Between the top of a flat lithium pouch cell, 19 by 17 mm, and the underside of a circuit board there is a gap of 3.5 mm. Something must fill it so that the 3.8 g cell doesn't rattle in a toy quadcopter, yet press only lightly, because the pouch is soft and may swell a little with age. Two leads run along the cell's top, the nearer edge 4.7 mm from its middle, and the board has to lift off cleanly for repairs. The yearly need is 200,000.

Light pressure over a gap that may shrink calls for something soft and thick, so this is a block of soft open-cell foam. At 4 mm free thickness it is squeezed by 0.5 mm, an eighth, which keeps it in touch with the board and leaves it plenty of travel if the pouch swells.

The block is 8 mm square. Its edge lies 4 mm from the cell's middle and so clears the nearer lead by 0.7 mm. A pad more than 9.4 mm wide would ride up on the leads and press them into the pouch.

Only one face has adhesive, and it goes on the cell, so the board comes away without tearing the foam. A steel-rule die cuts the outline, with corners rounded to 1 mm.

The model, in OpenSCAD:

```openscad
// Cell pad.

$fn = 96;

PAD = [8.0, 8.0, 4.0];
FOAM_R = 1.0;

module foam_block(length, width, thickness) {
    linear_extrude(thickness)
        offset(r = FOAM_R)
            square([length - 2 * FOAM_R, width - 2 * FOAM_R], center = true);
}

foam_block(PAD[0], PAD[1], PAD[2]);
```
